This is the body and handle of a pistol-grip air hammer; 20,000 a year. Datum: barrel axis and the shoulder that the front cover meets, x backwards.

- Cover: M45 × 1.5, reaching 14 mm ahead of the shoulder.
- Sliding sleeve: 38 mm diameter, x = -14 to 53, moving back 5 mm. It runs in two guide rings (41.1 mm outside, 5.6 wide) and two 1.5 mm O-rings. Its air holes sweep x = 27 to 36.
- Return spring: 22.5 mm outside, rear end at x = 60.5.
- Key ring: two side lugs 7.85 mm wide, 3.8 deep, bringing 10 N·m.
- Trigger bushing: 39 mm below the axis, from x = 23, 13.85 then 12.94 mm diameter, 19.5 long, held by a 3 mm cross pin at x = 25.5, 31.75 mm down. Button: 14 mm wide.
- Throttle: axis 23° from vertical, foot rearmost, crossing the trigger's at x = 45.8; 13 mm seat, its lower face 16.6 mm down from there. Inlet: M18 × 1.5, its shoulder 62 mm further down the axis.

Air is at 6.3 bar. A rubber grip stretches over the handle.

The shape joins a tube, a raked handle and a trigger boss, and it must hold 6.3 bar. I cast it in A356 by gravity die, parted on the middle plane, with slides for the main bore and the trigger. The foundry adds T6 and impregnation against leaks. Bores and threads are machined, and the outside is powder coated.

The main bore is 38.4 mm, so the sleeve slides only on its guide rings and seals. Rings and seals lie in grooves here. Between the seals a groove from x = 24 to 40 keeps the sleeve's air holes fed over the whole stroke. The wall is about 2.2 mm at its thinnest over a seal groove; even there 6.3 bar gives only 0.63 × 20.3 / 2.2 = 6 MPa.

The foot is cut square to the air bore, so the drill starts square, and all its steps shrink upwards from that one side. The lug slots are 8 mm wide; 10 N·m presses on them with 35 MPa. The handle widens at the foot to hold the grip.

The model, in CadQuery:

```python
"""Housing."""

from math import acos, atan2, cos, pi, sin
import cadquery as cq

RAKE, RAKE_X, FOOT = 20, 36, -118.5  # the handle, where its axis meets the barrel's, and its foot
AIR_RAKE = 23  # the air bore rises square from the foot
HANDLE = cq.Location((RAKE_X, 0, 0), (0, -RAKE, 0))
AIR = HANDLE * cq.Location((0, 0, FOOT), (0, RAKE - AIR_RAKE, 0))
LEAD, LEAD_L = 0.8, 0.7  # 30 degree lead-in for an O-ring: on the diameter, and its length
SEAL_W = 2  # groove for a cord of 1.5
MIDDLE = -6  # widest line of handle and grip
TUBE_D, TUBE_REAR_D, TUBE_L, TUBE_EDGE = 48.5, 45, 61, 4
DOME, BORE_D, BORE_L = 3, 38.4, 58
SPIGOT_THREAD, PITCH, SPIGOT_L, SPIGOT_NECK_D, RELIEF = 45, 1.5, 14, 43, 3  # M45x1.5
LUG_SLOT_W, LUG_SLOT_L = 8, 4  # for the key ring
SEAL_ROOT_D, SLEEVE_SEAL_X, RING_ROOT_D, RING_W, WEAR_RING_X = 40.65, (9.5, 44.5), 41.1, 5.8, (2.5, 47.5)
FEED_GROOVE_X, FEED_GROOVE_W = 24, 16
SPRING_SEAT_D, SPRING_SEAT_L = 23.5, 2.5
VENT_D, VENT_DROP = 3, 15
BADGE_X, BADGE_Z, BADGE_L, BADGE_H, BADGE_DEPTH = 32, 3, 29, 17, 0.4
NECK_R = 1.5
HANDLE_ROWS = [  # height, front, back, half width
    (-12, -24, 20, 11.5), (-20, -24, 17.8, 11.5), (-28, -24, 15, 11.7), (-36, -24, 12.3, 11.8), (-46, -24, 10.8, 12), (-60, -24, 10.8, 12.2),
    (-75, -24.1, 11.3, 12.3), (-90, -24.2, 12, 12.4), (-105, -24.3, 12.8, 12.6), (-122.5, -24.6, 13.4, 13.1)]
BOSS_X, BOSS_W, BOSS_LEAN, ROUND_DROP = 17, 21, 4, 3.5
POCKET_W, POCKET_TOP, POCKET_X = 15.2, 13, 23
TRIGGER_DROP = 39
TRIGGER_MOUTH, TRIGGER_MOUTH_L, TRIGGER_BORE, TRIGGER_BORE_L, STEM_ROOM_D, STEM_ROOM_L = 14, 6.2, 13, 21, 12.8, 31
CROSS_PIN_D = 3
CROSS_PIN_X = 25.5
CROSS_PIN_DROP = 31.75
FEED_D, FEED_L, SEAT_D, SEAT_Z, SEAT_L, AIR_BORE = 10.5, 102, 13, 62, 5, 14  # heights above the foot
PORT_THREAD, PORT_L, PORT_DRILL_L, PORT_SEAL_D, PORT_SEAL_L = 18, 29.5, 33, 18.2, 13  # M18x1.5


def turned(place, *corners):
    """A round piece about the z axis of its place, from (diameter, z) corners."""
    piece = cq.Workplane("XZ").polyline([(d / 2, z) for d, z in corners]).close().revolve(360, (0, 0, 0), (0, 1, 0))
    return piece.val().moved(place)


def oval_body(rows, fullness=2.7):
    """A smooth body through oval sections along the handle."""
    wires = []
    for z, front, back, half in rows:
        points = []
        for k in range(20):
            c, s = cos(pi * (k + 0.5) / 10), sin(pi * (k + 0.5) / 10)
            reach = (abs(c) ** fullness + abs(s) ** fullness) ** (-1 / fullness)
            points.append(cq.Vector(MIDDLE + c * reach * (back - MIDDLE if c > 0 else MIDDLE - front), s * reach * half, z))
        wires.append(cq.Wire.assembleEdges([cq.Edge.makeSpline(points, periodic=True, parameters=list(range(21)))]))
    return cq.Solid.makeLoft(wires)


def u_outline(x, width, top):
    """The outline of button, pocket and boss about the trigger's axis: square on top, round below."""
    r, corner = width / 2, 1.5
    return (
        cq.Workplane("YZ", origin=(x, 0, 0))
        .moveTo(r, -ROUND_DROP)
        .lineTo(r, top - corner)
        .tangentArcPoint((-corner, corner))
        .lineTo(corner - r, top)
        .tangentArcPoint((-corner, -corner))
        .lineTo(-r, -ROUND_DROP)
        .threePointArc((0, -ROUND_DROP - r), (r, -ROUND_DROP))
        .close()
    )


def tube(less=0.0):
    rear = TUBE_REAR_D / 2 - less
    lean = atan2((TUBE_D - TUBE_REAR_D) / 2, TUBE_L)
    dome_r = (rear**2 + DOME**2) / (2 * DOME)
    dome_x = TUBE_L + DOME - dome_r
    # the rounded edge touches the dome at this angle from the axis
    edge_r = dome_r - TUBE_EDGE
    across = (TUBE_L - dome_x) * sin(lean) + rear * cos(lean) - TUBE_EDGE
    angle = pi / 2 - lean - acos(across / edge_r)
    side_end = (dome_x + edge_r * cos(angle) + TUBE_EDGE * sin(lean), edge_r * sin(angle) + TUBE_EDGE * cos(lean))
    dome_start = (dome_x + dome_r * cos(angle), dome_r * sin(angle))
    dome_middle = (dome_x + dome_r * cos(angle / 2), dome_r * sin(angle / 2))
    return (
        cq.Workplane("XY")
        .lineTo(0, TUBE_D / 2 - less)
        .lineTo(*side_end)
        .tangentArcPoint(dome_start, relative=False)
        .threePointArc(dome_middle, (TUBE_L + DOME, 0))
        .close()
        .revolve(360, (0, 0, 0), (1, 0, 0))
    )


def trigger_pocket(length):
    return u_outline(POCKET_X, POCKET_W, POCKET_TOP).extrude(-length, taper=-2).translate((0, 0, -TRIGGER_DROP))


def housing_outside():
    crown = (  # crowned, for draft
        cq.Workplane("XY", origin=(BOSS_X + 100, 0, 0))
        .cylinder(80, 100)
        .rotate((BOSS_X, 0, 0), (BOSS_X, 1, 0), -BOSS_LEAN)
    )
    boss = (
        u_outline(BOSS_X - 2, BOSS_W, TRIGGER_DROP - 17)
        .extrude(24)
        .intersect(crown)
        .faces("<X")
        .edges()
        .fillet(0.8)
    )
    badges = (
        cq.Workplane("XZ", origin=(BADGE_X, -18, BADGE_Z))
        .placeSketch(cq.Sketch().rect(BADGE_L, BADGE_H).vertices().fillet(2))
        .extrude(8, taper=-3)
        .mirror("XZ", union=True)
        .cut(tube(BADGE_DEPTH))
    )
    return (
        tube()
        .cut(badges)
        .union(boss.translate((0, 0, -TRIGGER_DROP)))
        .union(oval_body(HANDLE_ROWS).moved(HANDLE))
        .edges("%BSPLINE")
        .filter(lambda e: -TUBE_D / 2 - 1 <= e.positionAt(0.5).z <= -TUBE_D / 2 + 7)
        .fillet(NECK_R)
    )


def housing_grooves():
    """Diameter, x and width of each groove in the bore, from the front."""
    grooves = [(RING_ROOT_D, x, RING_W) for x in WEAR_RING_X] + [(SEAL_ROOT_D, x, SEAL_W) for x in SLEEVE_SEAL_X]
    return sorted([*grooves, (SEAL_ROOT_D, FEED_GROOVE_X, FEED_GROOVE_W)], key=lambda groove: groove[1])


along = cq.Location((0, 0, 0), (0, 90, 0))
seat_end, seat_top, core = BORE_L + SPRING_SEAT_L, SEAT_Z + SEAT_L, PORT_THREAD - PITCH

below_foot = cq.Workplane(cq.Plane(AIR)).rect(80, 80).extrude(-15)
spigot = turned(
    along,
    (0, -SPIGOT_L), (SPIGOT_THREAD - 2, -SPIGOT_L), (SPIGOT_THREAD, 1 - SPIGOT_L), (SPIGOT_THREAD, -RELIEF),
    (SPIGOT_NECK_D, -RELIEF), (SPIGOT_NECK_D, 0), (0, 0))
bore = turned(
    along,
    (0, -SPIGOT_L), (BORE_D + LEAD, -SPIGOT_L), (BORE_D, LEAD_L - SPIGOT_L), (BORE_D, BORE_L), (SPRING_SEAT_D, BORE_L),
    (SPRING_SEAT_D, seat_end), (0, seat_end))
part = housing_outside().cut(below_foot).union(spigot).cut(bore)

for diameter, x, width in housing_grooves():
    part = part.cut(cq.Workplane("YZ", origin=(x, 0, 0)).circle(diameter / 2).extrude(width))

lug_slot = cq.Workplane("XY", origin=(-SPIGOT_L, 0, 0)).box(2 * LUG_SLOT_L, TUBE_D, LUG_SLOT_W)
trigger_bore = turned(
    cq.Location((POCKET_X, 0, -TRIGGER_DROP), (0, 90, 0)),
    (0, 0), (TRIGGER_MOUTH, 0), (TRIGGER_MOUTH, TRIGGER_MOUTH_L), (TRIGGER_BORE + LEAD, TRIGGER_MOUTH_L), (TRIGGER_BORE, TRIGGER_MOUTH_L + LEAD_L),
    (TRIGGER_BORE, TRIGGER_BORE_L), (STEM_ROOM_D, TRIGGER_BORE_L), (STEM_ROOM_D, STEM_ROOM_L), (0, STEM_ROOM_L))
air_way = turned(
    AIR,
    (0, 0), (PORT_SEAL_D + LEAD, 0), (PORT_SEAL_D, LEAD_L), (PORT_SEAL_D, PORT_SEAL_L), (PORT_THREAD, PORT_SEAL_L), (PORT_THREAD, PORT_L),
    (core, PORT_L), (core, PORT_DRILL_L), (AIR_BORE, PORT_DRILL_L), (AIR_BORE, SEAT_Z), (SEAT_D, SEAT_Z), (SEAT_D, seat_top),
    (FEED_D, seat_top), (FEED_D, FEED_L), (0, FEED_L))
cross_pin = cq.Workplane("XZ", origin=(CROSS_PIN_X, 0, -CROSS_PIN_DROP)).circle(CROSS_PIN_D / 2).extrude(BOSS_W, both=True)
vent = cq.Workplane("YZ", origin=(TUBE_L, 0, -VENT_DROP)).circle(VENT_D / 2).extrude(5, both=True)

result = part.cut(lug_slot).cut(trigger_pocket(10)).cut(trigger_bore).cut(air_way).cut(cross_pin).cut(vent)
```
